- 60 a year, one in each aircraft's camera turret.
- Job: stand still on a bracket while a motor's pinion walks round it and tilts the camera drum.
- Datum: the tilt axis and the bracket's inner face.
- Pinion: brass, module 0.8, 18 teeth, 6 mm wide, 28.8 mm from the axis. It lies 1 to 7 mm from the bracket's face. The drum must turn once for three turns of the pinion.
- A 9.96 mm pin passes through the bracket on the axis. Two M2.5 screws come through pin flange and bracket, on a 15 mm circle.
- The drum's face turns 9.5 mm from the bracket.
- Torque: 0.12 N m steady, 0.4 N m at peak.
- No lubrication near the lens; −10 to +40 °C.

A 3:1 ratio with an 18-tooth pinion gives 54 teeth, and 0.8 × (54 + 18) / 2 confirms the 28.8 mm centres. The wheel is 7 mm wide: it starts at the bracket and covers the pinion's whole face, with 2.5 mm left to the drum.

At peak torque, the tooth force is 0.4 N m / 21.6 mm = 18.5 N. Over 6 mm of face, with a form factor of 0.4, that bends the teeth at about 10 MPa. Acetal takes this, and it runs dry against brass.

The wheel is turned and reamed from rod to a 10 mm bore, which centres it on the pin, and then hobbed. The two screw holes are tapped right through the wheel, so there are no nuts on the side that faces the drum. Each screw carries 0.4 / 0.015 = 27 N at peak torque.

CAD program (CadQuery, mm):

```python
"""Tilt wheel. Stands still on the bracket; the pinion walks round it"""

import math
import cadquery as cq

MODULE = 0.8
WHEEL_TEETH = 54
BACKLASH = 0.08
PIN_D = 10
PIN_BOLTS = 15
TILT_WHEEL_WIDE = 7


def tooth_outline(teeth):
    """An involute spur gear of 20 degrees, with a tooth on +x."""
    pitch, angle = MODULE * teeth / 2, math.radians(20)
    base, root, tip = pitch * math.cos(angle), pitch - 1.25 * MODULE, pitch + MODULE

    def involute(r):
        a = math.acos(min(base / r, 1))
        return math.tan(a) - a

    def half(r):
        return (math.pi * MODULE / 2 - BACKLASH) / (2 * pitch) + involute(pitch) - involute(r)

    def polar(r, t):
        return (r * math.cos(t), r * math.sin(t))

    step = 2 * math.pi / teeth
    outline = cq.Workplane("XY").moveTo(*polar(root, -half(root)))
    for t in (k * step for k in range(teeth)):
        rise, fall = ([polar(r, t + s * half(r)) for r in (root, pitch, tip)] for s in (-1, 1))
        outline = (
            outline.threePointArc(rise[1], rise[2])
            .lineTo(*fall[2])
            .threePointArc(fall[1], fall[0])
            .lineTo(*polar(root, t + step - half(root)))
        )
    return outline.close()


wheel = (
    tooth_outline(WHEEL_TEETH)
    .extrude(TILT_WHEEL_WIDE)
    .faces(">Z")
    .workplane(origin=(0, 0, 0))
    .hole(PIN_D)
    .pushPoints([(PIN_BOLTS / 2, 0), (-PIN_BOLTS / 2, 0)])
    .hole(2.5)
)

result = wheel
```
